- Clamps a soft sweeping lip to the inside of a brush guard under a robot cleaner.
- Datum: x from the robot's middle, y rearward from the mouth's rear edge, z up from the guard's four seats.
- Seats: at x ±20 and ±60, y 6.8, each with a 2.5 mm hole. A screw's head may sit 1.3 mm below z 0.
- Lip: its flat top is at z 0, from y −0.9 to 3.0 and x −71.7 to 73.1. A bead below locates it.
- The robot's belly is at z 1.8. Behind y 3 a channel opens in it, to y 13.5 and z 15.8, between x −70 and 70.
- Two spring latches fill x 30 to 50 on each side, from y 7.9 rearward.
- The lip drags on the floor with a few newtons; it is replaced when worn.
- Dust and hair. 50,000 a year.

Only 1.8 mm lies between lip and belly, so the retainer is a flat bar 1.6 mm thick. It runs from y 0.5 to 6.5, which covers 2.5 mm of the lip's top, over the bead, and stops 1.4 mm short of the latches. It is 138 mm long, to stay within the channel's width. A few millimetres of lip are left free at each end, where the bead holds it.

The bar is too thin to hold a thread. At each seat it therefore has a round ear, from which a post of 4.6 mm diameter rises into the channel, to z 7.2. A 2.2 mm thread-forming screw comes up through the guard and gets about 5 mm of thread in a 6 mm blind hole. The screws are 40 mm apart and can be undone to change the lip.

The forces are small, so ABS is enough. With four posts and their holes it is a job for a mould, which opens straight up and down.

The model, in CadQuery:

```python
"""Lip retainer. Drawn where it sits in the robot, y from the robot's middle and z from the floor: the brief's datum lies at y 50.5, z 8.2."""

import math
import cadquery as cq

DRAFT = 1.0
DEEP_DRAFT = 0.6
SMALL = 2.2  # thread-forming screws
PILOT = {SMALL: 1.7}
BOSS = {SMALL: 4.6}
BELLY_Z = 10
MOUTH_Y = (11, 50.5)
GUARD_SCREWS = [(x, 57.3) for x in (-60, -20, 20, 60)]
NOTCH_Y = 60
LIP_Z = 8.2
CHANNEL_X = 70


def lean(height, draft=DRAFT):
    return height * math.tan(math.radians(draft))


def pilot(at, mouth, floor, size):
    """The core pin of a screw's hole, with a lead-in."""
    way, r = math.copysign(1, floor - mouth), PILOT[size] / 2
    return (
        cq.Workplane("XZ")
        .polyline([
            (0, mouth),
            (r + 0.3, mouth),
            (r + 0.02, mouth + way * 0.4),
            (r + 0.02 - lean(abs(floor - mouth), DEEP_DRAFT), floor),
            (0, floor),
        ])
        .close()
        .revolve(360, (0, 0, 0), (0, 1, 0))
        .translate((*at, 0))
    )


y0, y1 = MOUTH_Y[1] + 0.5, NOTCH_Y - 3
thickness = BELLY_Z - 0.2 - LIP_Z

strip = (
    cq.Workplane("XY", origin=(0, (y0 + y1) / 2, LIP_Z))
    .rect(2 * (CHANNEL_X - 1), y1 - y0)
    .extrude(thickness)
    .edges("|Z")
    .fillet(1)
)
lugs = (
    cq.Workplane("XY", origin=(0, 0, LIP_Z))
    .pushPoints(GUARD_SCREWS)
    .circle(BOSS[SMALL] / 2 + 0.3)
    .extrude(thickness)
)
bosses = (
    cq.Workplane("XY", origin=(0, 0, BELLY_Z - 0.2))
    .pushPoints(GUARD_SCREWS)
    .circle(BOSS[SMALL] / 2)
    .extrude(LIP_Z + 7.2 - (BELLY_Z - 0.2), taper=DRAFT)
)

retainer = strip.union(lugs).union(bosses)
for at in GUARD_SCREWS:
    retainer = retainer.cut(pilot(at, LIP_Z, LIP_Z + 6, SMALL))

result = retainer
```
